Four fingers pull this trigger to drive a hand-held sausage stuffer. It swings 43.9 degrees on a 5 mm pivot pin through a frame 15 mm thick. A second 5 mm pin, 10.5 mm from the pivot, pushes steel plates with a foot 15 mm wide; it starts 22 degrees behind the point straight above the pivot and ends as far in front. The hand gives 150 N at a lever of about 75 mm, and the second pin then pushes with about 1,000 N. Behind the trigger is a handle 20 mm thick, which ends the swing; its back lies about 25 mm behind the pivot, and the grip may open to 90 mm at its middle. Where the trigger enters the covers, they leave 27.2 mm of width. Hands are wet, cold and greasy, and 50,000 are needed a year.

A lever this long with two loaded pin holes suits glass-filled nylon, PA6-GF30, injection moulded and parted on the middle plane. I make it a channel, open toward the handle, so that one side core forms both the hollow and the fork. The finger wall is 4 mm thick and the arm 24 mm wide, with 2 mm rounded edges for the hand.

At the top the fork widens to 26.4 mm, inside the covers' 27.2 mm. Its 16.4 mm gap narrows slightly with the core's draft and still clears the 15 mm frame. The cheeks are 5 mm thick at the mouth, so 1,000 N on the drive pin presses each hole with 500 / (5 × 5) = 20 MPa. Both holes are 5.2 mm.

Four hollows locate the fingers. The ridge at the middle of the grip stands just over 80 mm from the handle's back.

The part in CadQuery (millimetres):

```python
"""Trigger."""

from math import cos, radians, sin, tan
import cadquery as cq

AXIS_HEIGHT = 151
DRAFT, CORE_DRAFT = 1, 0.6
GAP = 0.2
PIVOT, ARM, SWING = (32, -34), 10.5, 43.9
PIN_D = 5
FINGERS = [(-15, -45), (-10, -56), (-20, -66), (-16, -78), (-25.5, -89.5), (-24.5, -101), (-34, -111), (-35, -125.5), (-49.5, -136)]
TRIGGER_BACK = [(20, -46), (-15.5, -104), (-48, -143)]
FORK_OUTLINE = [(25.5, -41, 3), (37.5, -41, 7), (44, -17.7, 6), (31, -17.7, 6), (9, -35, 8)]    # under the covers
SHOULDER_AT, SHOULDER_ANGLE = (11, -43), -38
TRIGGER_EDGE, TRIGGER_CORNER = 2, 2.3
TRIGGER_W, TRIGGER_WALL, CHEEKS_W, CHEEK_GAP, WALL_END = 24, 4, 26.4, 16.4, 7
COVER_L = 54
STEP_EDGE = 1.5
PIN = (PIVOT[0] + ARM * sin(radians(SWING / 2)), PIVOT[1] + ARM * cos(radians(SWING / 2)))


def slab(profile, height, edge, angle=DRAFT):
    """A profile drawn to both sides of the parting plane with draft, its outer edges rounded."""
    above = cq.Workplane().box(3 * AXIS_HEIGHT, 3 * AXIS_HEIGHT, 2 * height, centered=(True, True, False))
    return (
        cq.Workplane(origin=(0, 0, -1))
        .placeSketch(profile)
        .extrude(height + 1, clean=False)
        # the draft is a long, slim chamfer that ends at the parting plane
        .faces(">Z").edges().chamfer(height, height * tan(radians(angle)))
        .faces(">Z").edges().fillet(edge)
        .intersect(above)
        .mirror("XY", union=True)
    )


def channel(side, mouth_x, width, depth):
    """The hollow that a side core leaves: a side outline that narrows with draft along x from its mouth."""
    mouth, end = width / 2, width / 2 - depth * tan(radians(CORE_DRAFT))
    core = (
        cq.Workplane("XZ", origin=(0, 1.5 * AXIS_HEIGHT, 0))
        .polyline([(mouth_x, -mouth), (mouth_x, mouth), (mouth_x - depth, end), (mouth_x - depth, -end)])
        .close()
        .extrude(3 * AXIS_HEIGHT)
    )
    return side.intersect(core)


def finger_side(line):
    """The four finger hollows, and the straight top from the fork to the horn, closing an outline."""
    for k in range(len(FINGERS) - 1, 0, -2):
        line = line.threePointArc(FINGERS[k - 1], FINGERS[k - 2])
    return line.close()


def trigger_hollow():
    """Open toward the handle behind the finger wall, and right through between the cheeks."""
    mouth_x, low = max(FORK_OUTLINE)[0], TRIGGER_BACK[-1][1] - 2 * TRIGGER_WALL
    line = (
        cq.Workplane(origin=(0, 0, -CHEEK_GAP))
        .moveTo(*FORK_OUTLINE[-1][:2])
        .lineTo(COVER_L, FORK_OUTLINE[-1][1])
        .lineTo(COVER_L, low)
        .lineTo(FINGERS[-1][0], low)
        .lineTo(*FINGERS[-1])
    )
    side = finger_side(line).offset2D(-TRIGGER_WALL).extrude(2 * CHEEK_GAP)
    opening = (
        cq.Workplane(origin=(0, 0, -CHEEK_GAP))
        .moveTo(WALL_END, FINGERS[0][1])
        .rect(COVER_L, -FINGERS[0][1], centered=False)
        .extrude(2 * CHEEK_GAP)
    )
    return channel(side.union(opening), mouth_x, CHEEK_GAP, 100)


def round_corners(wire, radius):
    """In and out again rounds the outer corners of an outline."""
    return wire.offset2D(-radius)[0].offset2D(radius)[0]


line = cq.Workplane().moveTo(*FORK_OUTLINE[-1][:2])
for x, y, radius in FORK_OUTLINE[-2::-1]:
    line = line.lineTo(x, y)
line = (
    line.lineTo(*TRIGGER_BACK[0])
    .tangentArcPoint(TRIGGER_BACK[1], relative=False)
    .tangentArcPoint(TRIGGER_BACK[2], relative=False)
    .lineTo(*FINGERS[-1])
)
face = cq.Face.makeFromWires(finger_side(line).val())
for x, y, radius in FORK_OUTLINE:
    corner = cq.Workplane(obj=face).vertices(cq.selectors.NearestToPointSelector((x, y, 0))).val()
    face = face.fillet2D(radius, [corner])
outline = round_corners(face.outerWire(), TRIGGER_CORNER)      # the finger ridges
side = cq.Sketch().face(outline)

shoulder = cq.Location((*SHOULDER_AT, 0), (0, 0, 1), SHOULDER_ANGLE)
above_shoulder = (
    cq.Sketch()
    .face(outline)
    .push([shoulder * cq.Location((0, COVER_L / 2, 0))])
    .rect(COVER_L, COVER_L, mode="i")
    .reset()
    .faces()
    .val()
)
fork = cq.Sketch().face(round_corners(above_shoulder.outerWire(), TRIGGER_EDGE))

pins = (
    cq.Workplane(origin=(0, 0, -CHEEKS_W))
    .pushPoints([PIVOT, PIN])
    .circle((PIN_D + GAP) / 2)
    .extrude(2 * CHEEKS_W)
)
trigger = (
    slab(side, TRIGGER_W / 2, TRIGGER_EDGE)
    .union(slab(fork, CHEEKS_W / 2, STEP_EDGE))
    .cut(trigger_hollow())
    .cut(pins)
)

result = trigger
```
